Four small corner pieces hold a stacker's plastic front cover, about 9 kg with its console, so that it can be drawn off forward for service. Each joins the cover's inside surface, which leans 2.5 degrees from the truck's length, to a steel face that stands square to it; the fixing point on that face lies 28 mm from the cover's inside surface. The upper two are clamped to a 3 mm panel, while the lower two only locate in 8 mm holes. No fixing may show on the cover's outside. Indoors, with vibration from travel; the yearly number is 800.

Nothing may show outside, so the bracket is bonded to the plastic and carries its fixing on the other leg. One shape serves all four places.

It is 3 mm mild steel, laser-cut and folded once, 40 mm wide. The legs enclose 87.5 degrees, not 90, so that the 60 mm leg lies flat on the leaning surface and the glue line stays even. Past the bend, about 54 x 40 mm is bonded. If the upper two carry the cover alone and a jolt multiplies its weight by five, each sees 220 N, or 0.1 MPa in the glue.

The other leg is 42 mm long and has a reamed 6 mm hole, 28 mm from the cover. A clinch stud is pressed into it. On the upper brackets the stud takes a nut; on the lower ones the same stud serves as a peg, with 1 mm of play all round in its 8 mm hole. Zinc plating protects the steel.

CAD program (FreeCAD, mm):

```python
"""Cover bracket. Bonded inside the cover; its leg follows the draft."""

import math
import FreeCAD as App
import Part
from FreeCAD import Vector

AHEAD = Vector(1, 0, 0)
RIGHT = Vector(0, -1, 0)


def sin(degrees):
    return math.sin(math.radians(degrees))


def cos(degrees):
    return math.cos(math.radians(degrees))


COVER_DRAFT = 2.5
BRACKET_T, BRACKET_WIDE, BRACKET_LEG, BRACKET_FLANGE, BRACKET_HOLE = 3, 40, 60, 42, 28


def folded(corners, thickness, radius):
    """The section of a folded sheet, which lies to the left of the line through the corners."""
    start, bend, end = [Vector(x, 0, z) for x, z in corners]
    a = RIGHT.cross((bend - start).normalize())
    b = RIGHT.cross((end - bend).normalize())
    mitre = (a + b) * (1 / (1 + a.dot(b)))
    centre = bend + mitre * (radius + thickness)
    middle = (a + b).normalize()

    # Both bend arcs share one centre
    outer = [centre - way * (radius + thickness) for way in (a, middle, b)]
    inner = [centre - way * radius for way in (b, middle, a)]
    start_in = start + a * thickness
    end_in = end + b * thickness
    edges = [
        Part.LineSegment(start, outer[0]).toShape(),
        Part.Arc(*outer).toShape(),
        Part.LineSegment(outer[2], end).toShape(),
        Part.LineSegment(end, end_in).toShape(),
        Part.LineSegment(end_in, inner[0]).toShape(),
        Part.Arc(*inner).toShape(),
        Part.LineSegment(inner[2], start_in).toShape(),
        Part.LineSegment(start_in, start).toShape(),
    ]
    return Part.Face(Part.Wire(edges))


section = folded([(BRACKET_LEG * cos(COVER_DRAFT), -BRACKET_LEG * sin(COVER_DRAFT)), (0, 0), (0, -BRACKET_FLANGE)], BRACKET_T, BRACKET_T)
section.translate(Vector(0, BRACKET_WIDE / 2, 0))
bracket = section.extrude(RIGHT * BRACKET_WIDE)

hole = Part.makeCylinder(6 / 2, 30 + 1, Vector(-1, 0, -BRACKET_HOLE), AHEAD)
bracket = bracket.cut(hole)

result = bracket
Part.show(result)
```
